A tubular grabber hangs under the bow of an underwater vehicle. This piece holds it on the skids. Datum: the vehicle's middle, at the skids' underside; forward and up positive.

- Grabber housing: 34.925 mm across and 128 mm long, with a 5 mm cap of the same width behind it. Its front mouth is at 242 mm forward, 20 mm up, and it points 9.5° upward. It must be adjustable along and about its axis.
- Skids: 12.7 mm thick with an 82 mm gap between them; the belly closes the gap above. From 106 mm forward it has a slot for the grabber, 44 mm wide and reaching 36 mm up. M4 threads face down at 55 and 95 mm forward, 50 mm to either side.
- The ground is 27 mm below.
- A 5 mm lead leaves the housing's rear end, through a 16 mm hexagon gland, and runs aft between the skids.
- 1 kg hangs in the jaws, 87 mm ahead of the mouth.
- Salt water and knocks; 60 a year.

The housing's tilt, a clamp and a bracket between skids make an awkward shape, so it is sintered in one piece from PA12, which needs no tool at 60 a year.

A sleeve with 3.3 mm walls grips the last 50 mm of the housing. Its bore has 0.35 mm of play. A slit frees one side of its rear part, and two M4 bolts draw that shut; loosened, the grabber slides and turns.

The sleeve grows out of a deck 12.4 mm thick that fills the gap between the skids and locates the piece sideways. A 9 mm foot under the skids takes four M4 screws. The payload levers the foot about its aft edge: 9.8 × 281 / 48 = 57 N, shared by the two fore screws.

A notch in deck and foot, open aft, passes the lead. The sleeve's underside is cut flat 7 mm above the ground, which thins its wall at the rear.

The part in build123d (millimetres):

```python
"""Saddle. y up and z forward, from the vehicle's middle, 134.7 above the skids' underside. A sleeve round the can, with a slit that two bolts draw shut, on a deck between the skids and a foot under them."""

import math
from build123d import *

MID_Z = 162  # the origin above the ground
PLATE = 12.7
CLEAR = {2: 2.4, 2.5: 2.9, 3: 3.4, 4: 4.5, 5: 5.5}  # clearance holes
BODY_Z = 122
SKID_X = (41, 83)
NUT_POCKET = (7.2, 4)
PORT_D = 10
HEAVY_PORT_D = 18
BULKHEAD_D = 11.11
HEXAGONS = {PORT_D: 16, BULKHEAD_D: 17, HEAVY_PORT_D: 24}
CLAMP_SLIT = 2
GRAB_Y, GRAB_Z, GRAB_TILT = -242, -114.5, 9.5  # the housing's mouth, aft and up from the origin, and its tilt upward in degrees
CAN_D, CAN_L = 34.925, 128
CAN_CAP_T = 5
SADDLE_Z, SADDLE_WALL, SADDLE_PLAY, SADDLE_CLAMP_X, SADDLE_CLAMP_Z = (-130, -78), 3.5, 0.35, 25.5, (-121, -108)  # along the can
SADDLE_Y, SADDLE_SCREW_X, SADDLE_FOOT, SADDLE_EDGE, SADDLE_CLEAR = (-95, -55), 50, 9, 8, 7  # on the skids, and clear of the floor
IN_CAN = Pos(0, GRAB_Z, -GRAB_Y) * Rot(-GRAB_TILT, 0, 0)  # in a frame with y up and z forward
LEFT_RIGHT = FORE_AFT = DOWN_UP = (-1, 1)
ON_BASE = (Align.CENTER, Align.CENTER, Align.MIN)


def rounded(corners):
    """A sketch through (x, y) or (x, y, corner radius)."""
    with BuildSketch() as sketch:
        with BuildLine():
            Polyline([c[:2] for c in corners], close=True)
        make_face()
        for x, y, radius in (c for c in corners if len(c) > 2):
            fillet(sketch.vertices().sort_by_distance((x, y, 0))[0], radius)
    return sketch.sketch if sketch.face().normal_at().Z > 0 else Sketch([-sketch.face()])


def mirrored(half):
    """A right half's corners, and then those of the left half."""
    return [*half, *((-c[0], *c[1:]) for c in reversed(half))]


def polar(radius, angle):
    return radius * math.cos(math.radians(angle)), radius * math.sin(math.radians(angle))


def facing(point, way):
    return Plane(point, z_dir=way).location


def boss(d, z0, z1, mode=Mode.ADD):
    with Locations((0, 0, z0)):
        Cylinder(d / 2, z1 - z0, align=ON_BASE, mode=mode)


def bore(d, z0, z1):
    boss(d, z0, z1, Mode.SUBTRACT)


def drill(d, depth, spots):
    """Holes from each (point, way in)."""
    with Locations(*[facing(point, way) for point, way in spots]):
        Cylinder(d / 2, depth, align=ON_BASE, mode=Mode.SUBTRACT)


def lead_in(d, z, way, size=0.5):
    """A chamfer at the mouth of a bore that runs up (way 1) or down (-1) from z."""
    with Locations(facing((0, 0, z), (0, 0, way))):
        Cone(d / 2 + size, d / 2 - size, 2 * size, align=ON_BASE, mode=Mode.SUBTRACT)


SADDLE_SEAT = -BODY_Z - PLATE
SADDLE_SCREWS = [(sx * SADDLE_SCREW_X, SADDLE_SEAT - SADDLE_FOOT, -y) for sx in LEFT_RIGHT for y in SADDLE_Y]
SADDLE_LUG = (-12, 2)  # where the clamp's bolts and nuts bear

front, back, half = SADDLE_EDGE - SADDLE_Y[0], -SADDLE_EDGE - SADDLE_Y[1], SKID_X[0] - 0.5
deck = Plane.XZ * rounded(mirrored([(half, back), (half, front + 20, 10), (SADDLE_CLAMP_X + 5, front + 42, 5)]))
lug_z = SADDLE_CLAMP_Z[1] + 6
with BuildPart() as saddle:
    extrude(Pos(0, SADDLE_SEAT, 0) * deck, PLATE - 0.3, dir=(0, 1, 0))
    with BuildSketch(Plane.XZ.offset(-SADDLE_SEAT)), Locations((0, back)):
        RectangleRounded(2 * (SADDLE_SCREW_X + SADDLE_EDGE), front - back, 5, align=(Align.CENTER, Align.MIN))
    extrude(amount=SADDLE_FOOT)
    with BuildSketch(Plane.XZ), Locations((0, back - 10)):  # the way for the lead
        RectangleRounded(2 * SADDLE_CLAMP_X, front - back, 8, align=(Align.CENTER, Align.MIN))
    extrude(amount=MID_Z, mode=Mode.SUBTRACT)
    with Locations(IN_CAN):
        boss(CAN_D + 2 * SADDLE_WALL, *SADDLE_Z)
        with Locations((0, SADDLE_LUG[0], SADDLE_Z[0] + 2)):
            Box(SADDLE_CLAMP_X + 5, -SADDLE_LUG[0], lug_z - SADDLE_Z[0] - 2, align=(Align.MIN, Align.MIN, Align.MIN))
        bore(CAN_D + SADDLE_PLAY, -CAN_L - CAN_CAP_T, 0)
        bore(2 * HEXAGONS[PORT_D] - 8, -2 * CAN_L, 0)
        lead_in(CAN_D + SADDLE_PLAY, SADDLE_Z[1], -1, 1)
        with Locations((0, SADDLE_LUG[0] / 2, SADDLE_Z[0] - 1)):
            Box(half, CLAMP_SLIT, lug_z - SADDLE_Z[0] + 1, align=(Align.MIN, Align.MIN, Align.MIN), mode=Mode.SUBTRACT)
        with Locations((0, SADDLE_LUG[0] / 2 + CLAMP_SLIT, lug_z)):
            Box(half, CAN_D, CLAMP_SLIT, align=(Align.MIN, Align.MAX, Align.MIN), mode=Mode.SUBTRACT)
        with Locations(*[facing((SADDLE_CLAMP_X, SADDLE_LUG[1], z), (0, 1, 0)) for z in SADDLE_CLAMP_Z]) as nuts:
            bore(CLEAR[4], -CAN_D, 0)
            pockets = nuts.locations
    extrude([place * Face(Wire.make_polygon([polar(NUT_POCKET[0] / math.sqrt(3), 60 * k) for k in range(6)])) for place in pockets], CAN_D, mode=Mode.SUBTRACT)
    drill(CLEAR[4], SADDLE_FOOT, [(seat, (0, 1, 0)) for seat in SADDLE_SCREWS])
    split(bisect_by=Plane.ZX.offset(SADDLE_CLEAR - MID_Z))

result = saddle.part
```
